One on each side of a 6 kg robot, 40 a year, these rails carry the outer shaft bearings and join the drive to the deck above and a low plate below. From the front wheel's axis, going rearward, each takes bearings in 11 mm seats at 0 and 324 mm, 6 mm axle spigots, 3.7 mm long, at 81, 162 and 243 mm, and a rear panel's M4 screws at 352 mm, 11 mm above and below the axis; posts with M4 screws meet it 27 mm below the axis at −21 and 58 mm, and 27 mm above it at 44, 204 and 364 mm, all 7.5 mm inboard of its outer face. The wheels' rollers turn 3 mm outside that face and collars 16.9 mm inside it, and each bearing pushes up with up to 51 N.

The bearings want an upright web, and the posts want level faces 54 mm apart. A channel gives both, so the rail is sawn from 6063-T6 channel, 54 by 12 by 4 mm, with its open side inward. That isn't a common stock size, and 16 m a year hardly pay for a die: if no stockist has it, the rail is milled from 60 by 12 mm flat bar. It is 399 mm long, from 27 mm ahead of the front axis to 372 mm behind it, which takes in the first and last posts.

The 4 mm web is 0.3 mm thicker than the spigots are long, so end screws clamp it. The 4 mm flanges hold nearly six turns of an M4 thread, and each hole runs through both flanges in one pass. The seats are reamed in one set-up, because they set the gears' spacing.

If the middle post carried the whole load, the bending moment there would be at most 51 N × 204 mm = 10.4 N m. With the screw holes taken off, the modulus there is about 2,700 mm³, so the stress is 3.9 MPa. There is metal to spare, and 8 mm square holes on a staggered 12.7 mm grid take some out, clear of the seats. The flange edges have small notches.

The part in CadQuery (millimetres):

```python
"""Side rail. Channel along x, its back on z = 0.

x runs rearward from the front wheel's axis. y, here named REAR, is the rail's height: up on the left rail, down on the right.
"""

import math
import cadquery as cq

SIDES = (-1, 1)
CLEAR = {1.6: 1.8, 2: 2.4, 2.2: 2.6, 2.5: 2.9, 2.9: 3.4, 3: 3.4, 4: 4.5}
LEAD_IN = 0.4
GEAR_M = 1.5
GEAR_TEETH = 54
GEAR_PITCH = GEAR_M * GEAR_TEETH
STATIONS = [k * GEAR_PITCH for k in range(5)]
WHEELBASE = STATIONS[-1]
AXLE_SEAT = 6
BUSH_SEAT = 11
RAIL_X, RAIL_H, RAIL_W, RAIL_T, RAIL_FRONT = 131, 54, 12, 4, -27
RAIL_REAR = 372
GRID, SQUARE, SQUARE_CORNER, SQUARE_ROW = 12.7, 8, 1.6, 11
NOTCH_W, NOTCH_DEPTH = 3, 1.5
POST_X, UPRIGHT_Y, DECK_POST_Y = 123.5, -21, (44, 204, 364)
LOW_POST_Y = 58
PANEL_SCREW = 20


def block(x0, x1, y0, y1, z0, z1):
    return cq.Workplane("XY").box(x1 - x0, y1 - y0, z1 - z0, centered=False).translate((x0, y0, z0))


WHEEL_STATIONS, IDLER_STATIONS = (0, WHEELBASE), STATIONS[1:-1]
PANEL_HOLES = [(RAIL_REAR - PANEL_SCREW, side * SQUARE_ROW) for side in SIDES]
RAIL_SQUARES = [(x, y) for k in range(-1, 29) for x, y in [(k * GRID, row) for row in ((-SQUARE_ROW, SQUARE_ROW) if k % 2 else (0,))]
                if all(math.hypot(max(abs(x - a) - SQUARE / 2, 0), max(abs(y - b) - SQUARE / 2, 0)) > room for a, b, room in [(s, 0, 7) for s in STATIONS] + [(a, b, 4.5) for a, b in PANEL_HOLES])]
RAIL_TAPS = (UPRIGHT_Y, LOW_POST_Y, *DECK_POST_Y)
RAIL_NOTCHES = [2 * k * GRID for k in range(15) if all(abs(2 * k * GRID - y) > 4 for y in RAIL_TAPS)]

part = block(RAIL_FRONT, RAIL_REAR, -RAIL_H / 2, RAIL_H / 2, 0, RAIL_W).cut(
    block(RAIL_FRONT, RAIL_REAR, -RAIL_H / 2 + RAIL_T, RAIL_H / 2 - RAIL_T, RAIL_T, RAIL_W)
)

bushes = (
    cq.Workplane("XY")
    .pushPoints([(x, 0) for x in WHEEL_STATIONS])
    .circle(BUSH_SEAT / 2)
    .extrude(RAIL_T)
)
part = part.cut(bushes).faces("<Z").edges("%CIRCLE").chamfer(LEAD_IN)

squares = (
    cq.Workplane("XY")
    .pushPoints(RAIL_SQUARES)
    .rect(SQUARE, SQUARE)
    .extrude(RAIL_T)
    .edges("|Z")
    .fillet(SQUARE_CORNER)
)
axles = (
    cq.Workplane("XY")
    .pushPoints([(x, 0) for x in IDLER_STATIONS])
    .circle(AXLE_SEAT / 2)
    .extrude(RAIL_T)
)
panel_holes = cq.Workplane("XY").pushPoints(PANEL_HOLES).circle(CLEAR[4] / 2).extrude(RAIL_T)
notches = (
    cq.Workplane("XY", origin=(0, 0, RAIL_W))
    .pushPoints([(x, 0) for x in RAIL_NOTCHES])
    .box(NOTCH_W, 2 * RAIL_H, 2 * NOTCH_DEPTH)
)
taps = (
    cq.Workplane("XZ")
    .pushPoints([(x, RAIL_X - POST_X) for x in RAIL_TAPS])
    .circle(4 / 2)
    .extrude(RAIL_H / 2, both=True)
)

result = part.cut(squares).cut(axles).cut(panel_holes).cut(notches).cut(taps)
```
